Needed: 20 a year of a guard under an aluminium packing block on the side of a welding gun, just above the throat where panels pass. Lengths run forward from the block's rear edge, widths outward from the frame plate's face.
- Block: stands on two feet, at 25 to 65 mm and 145 to 197 mm, 67 mm wide.
- Threads in the feet: M6, at 35 and 180 mm, 30 mm out.
- The bracket's outer face is 79 mm out; cover up to it.
- Another part seats on the plane at 197 mm; stay behind that plane.
- The throat's edge is 15 mm below the feet; nothing may hang past it, screws included.
- Load: a 500 N knock from a tilted panel.

Between the feet the guard spans 80 mm with nothing behind it. A 500 N knock in the middle bends it with 10 N m, which a 10 mm plate 79 wide takes at about 8 MPa. Steel suits a part that gets knocked, and S235 is ample.

It is a flat laser-cut plate, 196 x 79. The length stops 1 mm short of the seating plane, so a rough cut edge can never hold the next part off its seat. The width reaches the bracket's outer face.

Two countersunk holes for M6 screws keep the underside flush. With 10 mm of plate there is still 5 mm to the throat's edge. The rear outer corner, the exposed one, is rounded to R8. At 196 mm long it is small enough to be tumbled, which breaks its edges.

CAD program (CadQuery, mm):

```python
"""Near rail. x runs forward, with x = 0 at 98 mm from the block's rear edge; outward is -y, with y = 0 on the frame plate's face; z = 0 is the top face, which lies on the feet."""

import cadquery as cq

CLEAR = {4: 4.5, 5: 5.5, 6: 6.6, 8: 9, 10: 11, 12: 13.5}
SUNK_HEAD = {4: 8.96, 6: 13.44}
JOINT = -468
GRID_X = -567
PAD_T = 67
PAD_REAR = -98
PAD_FRONT = JOINT - GRID_X
SHIM = 2
SET_BACK = 1  # of the cut front edge behind the seating plane, so that it cannot hold the next part off its seat
CUT_FRONT = PAD_FRONT - SET_BACK
RAIL_SCREWS, RAIL_SCREW_Y = (-63, 82), 30
STEEL = 10

side = -1

width = PAD_T + SHIM + STEEL
rail = (
    cq.Workplane("XY")
    .center((PAD_REAR + CUT_FRONT) / 2, side * width / 2)
    .rect(CUT_FRONT - PAD_REAR, width)
    .extrude(-STEEL)
    .edges(cq.selectors.NearestToPointSelector((PAD_REAR, side * width, -STEEL / 2)))
    .fillet(8)
)

# seen from below, the workplane's y axis points along -y
rail = (
    rail.faces("<Z")
    .workplane(origin=(0, 0, -STEEL))
    .pushPoints([(x, -side * RAIL_SCREW_Y) for x in RAIL_SCREWS])
    .cskHole(CLEAR[6], SUNK_HEAD[6], 90)
)

result = rail
```
